- Backs up the cross tube of a drone's landing gear, so that its mounting screws can be tightened hard.
- Datum: the middle of the tube; y along it, z up.
- The tube is a thin-walled aluminium box, 12 mm wide and 17 mm high inside, with 1.5 mm walls.
- Three M4 screws pass through it along z at y = -55, 0 and 55. Each pulls with up to 3 kN.
- The two legs of the landing gear are pushed in from the ends, as far as y = ±70.
- The part goes in from an open end before the legs, and can't be reached afterwards.
- Every gram flies. Splash water.
- Two per drone, 200 a year.

Without something solid inside, 3 kN would pull the tube's 1.5 mm walls together and the screws would never stay tight. A bar of 6061-T6 fills the height to 16.8 mm, so the walls move only 0.2 mm before they meet metal.

One bar does the work of three loose spacers, and it places itself. At 139.6 mm long it just fits between the two legs, which keep it from wandering. It is 10 mm thick, for an easy slide, and its corners are chamfered by 1 mm to start it into the tube.

The screw holes are 5.5 mm, wider than M4 needs, because the bar can lie a little to one side and nobody can reach in to straighten it.

Between the screws, two slots of 40 x 9 mm save 18 g. A column of 15 x 10 mm remains round the middle screw's hole: 3,000 / (150 - 24) = 24 MPa.

The outline is cut by laser from 10 mm plate, and the screw holes are drilled edgewise in a jig.

The model, in CadQuery:

```python
"""Saddle core. Fills the saddle between the struts, so that its screws clamp through solid metal"""

import cadquery as cq

CLEAR = {2.5: 2.9, 3: 3.4, 4: 4.5, 5: 5.5}  # clearance holes, ISO 273
SADDLE_SCREWS = (-55, 0, 55)
CORE_L, CORE_H, CORE_T, CORE_SLOT = 139.6, 16.8, 10, (40, 9)  # it reaches from strut to strut

result = (
    cq.Workplane("XY")
    .box(CORE_T, CORE_L, CORE_H)
    .edges("|X")
    .chamfer(1)  # lead-in
    .faces(">X")
    .workplane(origin=(0, 0, 0))
    .rarray(SADDLE_SCREWS[-1], 1, 2, 1)
    .slot2D(*CORE_SLOT)
    .cutThruAll()
    .faces(">Z")
    .workplane(origin=(0, 0, 0))
    .pushPoints([(0, y) for y in SADDLE_SCREWS])
    .hole(CLEAR[5])  # wide enough for the screws to find them wherever the core lies
)
```
